This piece rides up and down in a wafer robot and carries its turning column and two gearmotors. Datum: column axis, underside z = 0; sizes in mm.

- Column: two 70 x 90 x 10 bearings, about 86 apart, with a spacer between their outer rings; a retainer on top clamps them, by six M3 screws on a 97 circle.
- Four rail blocks: faces at y = 56, centres x = ±68, z = 31 and 84, M3 threads on 25 x 20. Blocks are 32 wide; the right pair sets the line.
- Ball nut under (24, 85): 28 barrel, M5 screws on a 38 circle. A 26 bearing must pass.
- Gearmotors, 42 square, at x = ±86.4, fitted from the sides; their mounts take M4 at ±12, ±28.5.
- Below: stop bridge on M6 posts at radius 68, ±138°; read head at radius 59, 52°, on two M3 screws 12 apart; its lead passes through the deck at (57, 31).
- Conduit, 10, at radius 66, -39°.
- Limit flag: M3 at (-64, -40) and (-64, -30).
- Front cable clamp: M3 at x = 19 and 26, y = -60.
- Lift 980 N; tilting moment 100 N m in an emergency stop.
- Inside diameter 245; behind y = 56 only x = -6 to 52 is free. In front stand two frame pillars, 16 square, at (±55, -63), with a cable guide's 2 mm legs against their inner faces.
- 150 a year.

Bearings, rails and nut must stay true to each other, so one block of 6061-T6 is milled to hold them all. The bearing bore and the rail blocks' face are cut in one set-up, which keeps column and rails parallel.

A 14 mm deck carries motors and nut. Above it stands a 104 mm boss, 100 mm high in all, with one straight 90 mm bore down to a 4 mm lip. Both bearings go in from above. At 100 N m, 86 mm between them means about 1.2 kN on each.

The rail wall is 12.5 mm thick, and 10.5 mm radii join it to the boss. Two pins at x = 50 locate the right-hand blocks.

The nut's hole is 29 mm: the 26 mm bearing passes, and the 28 mm barrel finds its own centre before its screws are tightened. The motor openings are 44 mm wide and open at the sides, so that a gearmotor slides in.

The model, in build123d:

```python
"""Carriage."""

from functools import cache
from math import cos, dist, radians, sin
from build123d import *

def polar(r, angle, centre=(0, 0)):
    return (centre[0] + r * cos(radians(angle)), centre[1] + r * sin(radians(angle)))


def circle_of(d, count, start=0, centre=(0, 0)):
    return [polar(d / 2, start + 360 * k / count, centre) for k in range(count)]


def both(*points):
    """The points and their mirror images in x."""
    return [(side * x, *rest) for side in (1, -1) for x, *rest in points]


def grid(xs, ys):
    return [(x, y) for x in xs for y in ys]


PITCH = {2: 0.4, 2.5: 0.45, 3: 0.5, 4: 0.7, 5: 0.8, 6: 1}
CLEAR = {2: 2.4, 2.5: 2.9, 3: 3.4, 4: 4.5, 5: 5.5, 6: 6.6}
LEAD_IN = 0.4
PRESS = 0.02
B71814 = (70, 90, 10)
RAIL_X = 68
RAIL_Y = 72
BLOCK_H = 16
BLOCK_HOLES = grid((-12.5, 12.5), (-10, 10))
STUD_L = 10
LOOP_R = 35
CLAMP_SCREWS = grid((-9, -16), (0,))
SCREW = (24, 85)
NUT_SCREWS = circle_of(38, 4, 45)
CARRIAGE_H = 100
CARRIAGE_LIP = 4
DECK_T = 14
BOSS_D = 104
LIP_D = 84
WALL_Y, WALL_W = (43.5, RAIL_Y - BLOCK_H), 168
DECK_FRONT = -60
DECK_SIDE = [(38, DECK_FRONT), (46, -52.5), (104, -35), (104, 35), (WALL_W / 2, WALL_Y[0]), (WALL_W / 2, WALL_Y[1])]
DECK_EAR = [(46, WALL_Y[1]), (46, 108), (32, 116), (12, 116), (-2, 108), (-2, WALL_Y[1])]
BLOCKS_Z, BLOCK_W = (31, 84), 32
DATUM_PINS = grid((RAIL_X - BLOCK_W / 2 - 2,), BLOCKS_Z)  # the right rail's blocks lie against them
RETAINER_SCREWS = circle_of(97, 6)
GEAR_X = 86.4
GEAR_W = 42
MOUNT_SCREWS = grid((-12, 12), (-28.5, 28.5))
DECK_ANGLE, CONDUIT_R, LEAD_HOLE = -39, 66, (57, 31)
DECK_HOLE = polar(CONDUIT_R, DECK_ANGLE)
CONDUIT = (10, 1)
BRIDGE_POSTS = [polar(68, 138), polar(68, -138)]
R_HEAD_SCREWS = grid((59,), (-6, 6))
R_HEAD_ANGLE = 52
Z_FLAG_SCREWS = [(-64, -40), (-64, -30)]
FRONT = (0, -1, 0)
BACK = (0, 1, 0)
HANGING = (Align.CENTER, Align.CENTER, Align.MAX)


def above(z, points=((0, 0),)):
    return [Pos(x, y, z) for x, y in points]


def below(z, points=((0, 0),)):
    return [Pos(x, y, z) * Rot(180, 0, 0) for x, y in points]


def facing(normal, points):
    return [Plane(origin=p, z_dir=normal).location for p in points]


def moved(points, by=(0, 0), angle=0):
    c, s = cos(radians(angle)), sin(radians(angle))
    return [(by[0] + c * x - s * y, by[1] + s * x + c * y) for x, y in points]


def drilled(places, d, depth):
    with Locations(*places):
        Cylinder(d / 2, depth, align=HANGING, mode=Mode.SUBTRACT)


def tapped(places, size, depth, run_out=3):
    """A blind thread, drilled some pitches deeper."""
    drilled(places, size, depth)
    drilled(places, size - PITCH[size], depth + run_out * PITCH[size])


def coned(places, d, depth):
    """A 90 degree countersink or lead-in, d across at the face."""
    with Locations(*places):
        Cone(d / 2 - depth, d / 2, depth, align=HANGING, mode=Mode.SUBTRACT)


def seat(places, d, depth):
    drilled(places, d, depth)
    coned(places, d + 2 * LEAD_IN, LEAD_IN)


def corners_at(sketch, points):
    return [min(sketch.vertices(), key=lambda v: dist((v.X, v.Y), p)) for p in points]


BLOCK_SCREWS = [(x + u, z + v) for x in (RAIL_X, -RAIL_X) for z in BLOCKS_Z for u, v in BLOCK_HOLES]
DECK_SCREWS = both(*moved(MOUNT_SCREWS, (GEAR_X, 0)))


@cache
def make_carriage():
    with BuildPart() as carriage:
        with BuildSketch() as deck:
            Polygon(*DECK_SIDE, *DECK_EAR, *[(-x, y) for x, y in reversed(DECK_SIDE)], align=None)
            fillet(corners_at(deck, [DECK_EAR[0], DECK_EAR[-1], *both(DECK_SIDE[4])]), 5.5)
            with Locations(*both((GEAR_X + 6, 0))):
                RectangleRounded(60, GEAR_W + 2, 5.5, mode=Mode.SUBTRACT)  # room for the gearboxes
        extrude(amount=DECK_T)
        with BuildSketch(Plane.XY.offset(DECK_T)) as tower:
            Circle(BOSS_D / 2)
            with Locations((0, WALL_Y[0])):
                Rectangle(WALL_W, WALL_Y[1] - WALL_Y[0], align=(Align.CENTER, Align.MIN))
            fillet(corners_at(tower, both((BOSS_D / 4, WALL_Y[0]))), 10.5)
        extrude(amount=CARRIAGE_H - DECK_T)
        seat(above(CARRIAGE_H), B71814[1], CARRIAGE_H - CARRIAGE_LIP)
        drilled(below(0), LIP_D, CARRIAGE_LIP)
        tapped(above(CARRIAGE_H, RETAINER_SCREWS), 3, 7.5)
        drilled(facing(BACK, [(x, WALL_Y[1], z) for x, z in BLOCK_SCREWS]), CLEAR[3], WALL_Y[1] - WALL_Y[0])
        drilled(facing(BACK, [(x, WALL_Y[1], z) for x, z in DATUM_PINS]), 4 - PRESS, 9)
        drilled(below(0, [SCREW]), 29, DECK_T)  # the ball nut finds its place, and is then tightened
        drilled(below(0, moved(NUT_SCREWS, SCREW)), 5, DECK_T)
        drilled(below(0, DECK_SCREWS), 4, DECK_T)
        tapped(below(0, BRIDGE_POSTS[:1]), 6, STUD_L + 1.5, run_out=1.5)
        drilled(below(0, BRIDGE_POSTS[1:]), 6, DECK_T)
        tapped(below(0, moved(R_HEAD_SCREWS, angle=R_HEAD_ANGLE)), 3, 7.5)
        drilled(below(0, Z_FLAG_SCREWS), 3, DECK_T)
        drilled(below(0, [DECK_HOLE]), CONDUIT[0] + 0.1, DECK_T)
        drilled(below(0, [LEAD_HOLE]), 8.5, DECK_T)
        coned(below(0, [LEAD_HOLE]), 10.5, 1)  # spares the lead
        tapped(facing(FRONT, [(x, DECK_FRONT, z) for x, z in moved(CLAMP_SCREWS, (LOOP_R, DECK_T / 2))]), 3, 6)
    return carriage.part


result = make_carriage()
```
